Job: the running surface between a pool robot's wheel and the fixed plastic stub that carries it. It must not turn on the stub, and it must keep the wheel from sliding off.

Datum: stub axis, w outward from a plane 0.5 outside the stub's root.
- Stub: 24 in diameter at w 0, 0.6° a side thinner outward. It is a tube round a central boss: the boss, 8.1 across, ends at w 39, the tube's rim at w 38.8. In the rim are two opposite notches, 4 wide and down to w 35, centred at radius 10.8; in the boss is a hole for a 4.2 thread-forming screw.
- Wheel bore: 29.0 at w 48, narrowing inward by 0.6° a side; it bears from w 14 to 48. The wheel's outer face is at w 48.
- A hub cap covers the end; keep below w 53.

Load: 100 N radial at w 37.5, and at peak torque another 100 N from gears at w 7; 28 rpm, lubricated only by sandy, chlorinated water. Annual need: 240,000.

Acetal slides well in water without grease and keeps its size, so the wear goes into a small part that can be changed. It is injection moulded, parted through its flange.

The running face is 28.6 mm at w 48 and tapers with the wheel's bore, which keeps 0.4 mm of play along its length. Even with both loads the mean pressure is only 200 / (28.6 × 34) = 0.2 MPa. Inside, the bush follows the stub with 0.1 mm of room on the radius. Since the two tapers run opposite ways, the wall is 1.7 mm at the inner end and about 2.5 at the outer.

A floor 2.5 mm thick lies on the stub's boss and takes the screw. Two keys, 3.8 wide, reach 3.4 into the notches, so friction in the bore can't loosen the screw. The flange, 36 mm across, starts at w 48.4. It keeps the wheel on, with 0.4 mm of room to its face, and stays under the cap.

The part in build123d (millimetres):

```python
"""Wheel bush. Keyed and screwed onto the stub."""

import math
from build123d import *

DRAFT = 0.6  # degrees, on the running face, the bore over the stub and the keys
LEAN = math.tan(math.radians(DRAFT))
BIG_CLEAR = 4.6
HUB_FACE = 48
STUB_DIAMETER, STUB_END, BUSH_DIAMETER, BUSH_FLOOR = 24, 39, 28.6, 2.5
KEY_WIDTH, KEY_DEPTH = 4, 4  # two notches in each stub keep its bush from turning


def outline(*corners):
    """A face through corners (u, v), or (u, v, radius) where the corner is rounded."""
    marks = []
    for before, corner, after in zip(corners[-1:] + corners[:-1], corners, corners[1:] + corners[:1]):
        at = Vector(corner[:2])
        if len(corner) == 2:
            marks.append([at])
            continue
        a, b = (Vector(before[:2]) - at).normalized(), (Vector(after[:2]) - at).normalized()
        half = math.radians(a.get_angle(b)) / 2
        leg, bulge = corner[2] / math.tan(half), corner[2] / math.sin(half) - corner[2]
        marks.append([at + a * leg, at + (a + b).normalized() * bulge, at + b * leg])
    edges = []
    for mark, following in zip(marks, marks[1:] + marks[:1]):
        if len(mark) == 3:
            edges.append(Edge.make_three_point_arc(*mark))
        edges.append(Edge.make_line(mark[-1], following[0]))
    face = Face(Wire(edges))
    return face if face.normal_at().Z > 0 else -face


def oblong(width, length, radius=0):
    return outline(*((u * width / 2, v * length / 2, radius)[: 3 if radius else 2] for u, v in ((1, -1), (1, 1), (-1, 1), (-1, -1))))


def lofted(*faces, ruled=True):
    return Solid.make_loft([f.outer_wire() for f in faces], ruled)


class Pad(BasePartObject):
    """A block or pocket along z with rounded corners: its size at the root, drafted toward its tip."""

    def __init__(self, width, length, radius, root, tip, draft=DRAFT, mode=Mode.ADD):
        less = abs(tip - root) * math.tan(math.radians(draft))
        top = oblong(width - 2 * less, length - 2 * less, radius and max(radius - less, 0.3))
        super().__init__(lofted(Pos(0, 0, root) * oblong(width, length, radius), Pos(0, 0, tip) * top), mode=mode)


def bush_radius(z):
    return BUSH_DIAMETER / 2 - (HUB_FACE - z) * LEAN


def stub_radius(z):
    return STUB_DIAMETER / 2 - z * LEAN


flange, seat = HUB_FACE + 0.4, STUB_END + BUSH_FLOOR
with BuildPart() as bush:
    with BuildSketch(Plane.XZ):
        add(outline(
            (stub_radius(1) + 0.3, 1), (bush_radius(1) - 0.4, 1), (bush_radius(2), 2), (bush_radius(flange), flange), (18, flange), (18, flange + 2.5), (11.8, flange + 2.5),
            (11.6, seat), (BIG_CLEAR / 2, seat), (BIG_CLEAR / 2, STUB_END), (stub_radius(STUB_END) + 0.1, STUB_END), (stub_radius(2) + 0.1, 2)))
    revolve(axis=Axis.Z)
    with PolarLocations(10.8, 2):
        Pad(3.4, KEY_WIDTH - 0.2, 0, STUB_END + 1, STUB_END - KEY_DEPTH + 0.4)

result = bush.part
```
